We need a closure for a vent hole in the tail of a pool robot's body. The hole is 10 × 14 mm with 3 mm corners, in a wall 3.5 mm thick, and widens outward by about 0.1 mm. The datum is the upright plane of the wall's outer face at the hole's upper edge; toward the lower edge the wall curves 1.6 mm inward. Nothing may stand out past the datum, and there are 5 mm free behind the wall. In use the inside is at 0.05 bar of suction, which pushes the closure inward with 0.7 N. It sits in chlorinated or salt water and in sun, and must come out from outside with tweezers and go back by thumb. 60,000 a year.

The load is under 1 N, so a soft plug held by its own squeeze is enough and needs no second part. I mould it in TPE, 10.4 × 14.4 mm, about 0.3 over the hole. It runs from 0.8 to 4.5 mm behind the datum, so that it grips about 2.7 mm or more of the curved wall all round.

A recess 2.2 mm deep leaves a rim 2 mm thick, which gives way as the plug is pressed in. In the recess stands a rib of 4 × 7 mm that ends level with the datum. Tweezers can take hold of it, and nothing passes the datum. The plug has straight sides and no undercut, so a simple two-part mould makes it.

CAD program (CadQuery, mm):

```python
"""Vent plug."""

import cadquery as cq

STOUT = 3.5  # thickness of the wall round the hole
DRAFT = 0.7
VENT = (10, 14)
VENT_RIB = (4, 7)


def rounded(w, l, r):
    """A w x l rectangle with corner radius r."""
    return cq.Sketch().rect(w, l).vertices().fillet(r)


plug = (
    cq.Workplane("XY", origin=(0, 0, -STOUT - 1))
    .placeSketch(rounded(VENT[0] + 0.4, VENT[1] + 0.4, 3.2))
    .extrude(STOUT + 1 - 0.8)
)

pocket = (
    cq.Workplane(cq.Plane(origin=(0, 0, -0.8), xDir=(1, 0, 0), normal=(0, 0, -1)))
    .placeSketch(rounded(VENT[0] - 3.6, VENT[1] - 3.6, 2))
    .extrude(3 - 0.8, taper=DRAFT)
)

rib = (
    cq.Workplane("XY", origin=(0, 0, -3))
    .placeSketch(rounded(*VENT_RIB, 1))
    .extrude(3, taper=DRAFT)
)

result = plug.cut(pocket).union(rib)
```
